Each side tank of a crop-spraying helicopter hangs between two of these brackets, one ahead of it and one behind. Datum: the side plate's outer face (x = 0), level with the tank's middle (y = 0, upward); z = 0 is the tank's flat end face.

1. The side plate has 4.5 holes at y = ±36, 21 mm beyond the tank's face.
2. The tank has M6 threads in its flat face, at x = 165.5, y = ±55.
3. A brace that holds the tank fore and aft takes an M4 bolt at x = 82, 4 mm below the middle.
4. A full tank weighs 14 kg. Two brackets share it in a 6 g landing, which makes 410 N each, downward at x = 165.5.
5. One shape must serve all four corners.
6. Spray and daily washing. Mass matters.

The need is 400 a year.

The load hangs far out and acts in the plane of the tank's face, so an upright sheet carries it best. I cut it from 4 mm 5052, which bends without cracking, and fold one flange to meet the side plate.

The web is 90 high at the root, narrows to 48 at x = 82 and spreads to 130 for the tank's bolts. Two three-cornered windows turn it into a truss and save mass. The waist stays solid for the brace. There the landing load makes about 410 × 83.5/1,509 = 23 MPa.

The bend works harder. The upper flange screw pulls with 410 × 165.5/72 = 940 N, 13 mm from the bend, which gives roughly 100 MPa.

Holes for the brace lie 4 mm above and below the middle. Turned over, the same piece therefore fits every corner, and one of the two holes stays empty.

The part in build123d (millimetres):

```python
"""Tank bracket. Its web lies on z = 0, against the tank; its flange stands on x = 0, against the side plate."""

from build123d import *

X = Vector(1, 0, 0)
Z = Vector(0, 0, 1)
SIDES = (1, -1)  # above and below the middle
CLEAR = {3: 3.4, 4: 4.5, 5: 5.5, 6: 6.6}
HALF_W = 40
SIDE_T = 2.5
OUT_W = HALF_W + SIDE_T
BAR = 10
GUARD_Z = 381
TANK_X = 208
TANK_Z = 380
TANK_BOLT = 55
TRUSS_T, TRUSS_BEND, TRUSS_FLANGE, TRUSS_SCREW, TRUSS_WAIST = 4, 4, 30, (21, 36), 82
BRACE_Z = GUARD_Z - BAR / 2


def at(origin, z=Z, x=None):
    """A place whose own z and x point the given ways."""
    return Location(Plane(origin=Vector(origin), z_dir=z, x_dir=x))


def outline(points, plane=Plane.XY, radius=0):
    """A closed outline on a plane, with its corners rounded."""
    twice_area = sum(a[0] * b[1] - a[1] * b[0] for a, b in zip(points, [*points[1:], points[0]]))
    with BuildSketch(plane) as sketch:
        Polygon(*(points if twice_area > 0 else points[::-1]), align=None)
        if radius:
            fillet(sketch.vertices(), radius)
    return sketch.sketch


def turned(points, mode=Mode.ADD):
    """Revolves a half section (radius, z) about z."""
    return revolve(outline(points, Plane.XZ), Axis.Z, mode=mode)


def sink(places, points):
    """Cuts a turned hollow (radius, z below the face) at each place."""
    with BuildPart() as tool:
        turned(points)
    with Locations(*places):
        add(tool.part, mode=Mode.SUBTRACT)


def bored(places, d, depth, edge=0):
    """Flat-bottomed or through holes, with a lead-in."""
    mouth = [(d / 2 + edge, 0), (d / 2, -edge)] if edge else [(d / 2, 0)]
    sink(places, [(0, 0), *mouth, (d / 2, -depth), (0, -depth)])


def truss_sketch():
    """The open web of a tank bracket, from the end of its bend outward; x counts from the side plate."""
    root, reach, waist = TRUSS_T + TRUSS_BEND, TANK_X - OUT_W, TRUSS_WAIST
    high = TRUSS_SCREW[1] + 9
    with BuildSketch() as web:
        half = [(root, high), (root + 10, high), (waist, 24), (reach - 3, TANK_BOLT + 10), (reach + 10, TANK_BOLT + 10)]
        Polygon(*[(x, -z) for x, z in half], *half[::-1], align=None)
        fillet(web.vertices().filter_by_position(Axis.X, root + 1, 400), 8)
        windows = [[(root + 10, 32), (root + 10, -32), (waist - 14, 0)], [(reach - 4, 42), (reach - 4, -42), (waist + 14, 0)]]
        for window in windows:
            add(outline(window, radius=4), mode=Mode.SUBTRACT)
        with Locations(*[(waist, s * (TANK_Z - BRACE_Z)) for s in SIDES]):
            Circle(CLEAR[4] / 2, mode=Mode.SUBTRACT)  # the brace takes the lower one
        with Locations(*[(reach, s * TANK_BOLT) for s in SIDES]):
            Circle(CLEAR[6] / 2, mode=Mode.SUBTRACT)
    return web.sketch


root, high = TRUSS_T + TRUSS_BEND, TRUSS_SCREW[1] + 9
with BuildPart() as bracket:
    extrude(truss_sketch(), amount=TRUSS_T)
    with BuildSketch(Plane.XZ) as bend:
        Polygon((0, 0), (root + 1, 0), (root + 1, TRUSS_T), (TRUSS_T, TRUSS_T), (TRUSS_T, TRUSS_FLANGE), (0, TRUSS_FLANGE), align=None)
        fillet(bend.vertices().sort_by_distance((TRUSS_T, TRUSS_T, 0))[0], TRUSS_BEND)
        fillet(bend.vertices().sort_by_distance((0, 0, 0))[0], root)
    extrude(amount=high, both=True)
    bored([at((TRUSS_T, s * TRUSS_SCREW[1], TRUSS_SCREW[0]), X) for s in SIDES], CLEAR[4], TRUSS_T)

result = bracket.part
```
